Two idler gears carry the drive along a robot's forearm. Each runs on a 6001 ball bearing (12 × 28 × 8 mm, inner ring 17.1 mm across at its shoulder), and this part holds that bearing still.

Heights are from the gear room's floor:
- in the floor, a 10 mm bore, 3 mm deep, with an M4 thread below it, 10 mm deep;
- bearing from 5 to 13 mm;
- a flat cover at 17 mm, which nothing may touch.

The floor is aluminium. The gears push sideways with up to 135 N, in either direction, and the bore's position sets the gear centres. The room is full of grease. The bearing should go on by hand, with the gear already on it. Yearly need: 1,200.

Three diameters on one axis make this a turned part, in C45.

The foot is 9.98 mm across and 2.5 mm long. It centres the stud in the 10 mm bore and stops short of the bottom, so the collar seats on the floor. The collar is 5 mm high, which puts the bearing at its level. Its 16.1 mm diameter supports the inner ring and stays clear of the outer one.

The bearing's seat is 11.98 mm across, so the ring slides on by hand, and ends at 12.8 mm, 0.2 mm short of the bearing's top. A 4.5 mm hole runs right through for an M4 screw into the floor. With a washer 1 mm thick and 15 mm across, which reaches over the inner ring, and a 2.2 mm button head it ends at 16.2 mm, 0.8 mm under the cover.

The same screw holds stud and bearing. A 6001's rings may be up to 0.12 mm narrower than 8 mm; if the seat ended level with the bearing, the washer could land on the stud's end and leave the inner ring loose. So the seat ends 7.8 ± 0.05 mm above the collar: even the longest, 7.85 mm, stays 0.03 mm short of the narrowest ring, 7.88 mm, and the washer always bears on the ring. The side push acts 10 mm above the floor: 135 N × 10 mm = 1.35 N m, which the clamped collar takes easily.

The model, in FreeCAD:

```python
"""Idler stud."""

import FreeCAD as App
import Part
from FreeCAD import Vector

SLIP = 0.02
NIP = 0.2  # the seat ends this far short of the bearing's top, so that the washer bears on the inner ring
CLEAR = {2: 2.4, 2.5: 2.9, 3: 3.4, 4: 4.5, 5: 5.5, 6: 6.6, 8: 9, 10: 11, 12: 13.5, 16: 20}

B6001_BORE = 12
B6001_WIDTH = 8
B6001_RACE = 17.1  # where the inner ring ends
STUD_PILOT = 10
STUD_SCREW = 4
STUD_COLLAR = 5


def make_idler_stud():
    """z = 0 lies on the gear room's floor."""
    start = -2.5
    end = STUD_COLLAR + B6001_WIDTH - NIP
    collar_radius = (B6001_RACE - 1) / 2

    pilot = Part.makeCylinder((STUD_PILOT - SLIP) / 2, -start, Vector(0, 0, start))
    collar = Part.makeCylinder(collar_radius, STUD_COLLAR)
    seat = Part.makeCylinder((B6001_BORE - SLIP) / 2, end - STUD_COLLAR, Vector(0, 0, STUD_COLLAR))
    bore = Part.makeCylinder(CLEAR[STUD_SCREW] / 2, end - start + 2, Vector(0, 0, start - 1))
    stud = pilot.multiFuse([collar, seat]).cut(bore).removeSplitter()

    # break the edges of both ends and of the collar
    edges = []
    for e in stud.Edges:
        if isinstance(e.Curve, Part.Circle):
            z = e.Curve.Center.z
            at_end = abs(z - start) < 1e-4 or abs(z - end) < 1e-4
            if at_end or abs(e.Curve.Radius - collar_radius) < 1e-4:
                edges.append(e)
    return stud.makeChamfer(0.3, edges)


result = make_idler_stud()
Part.show(result)
```
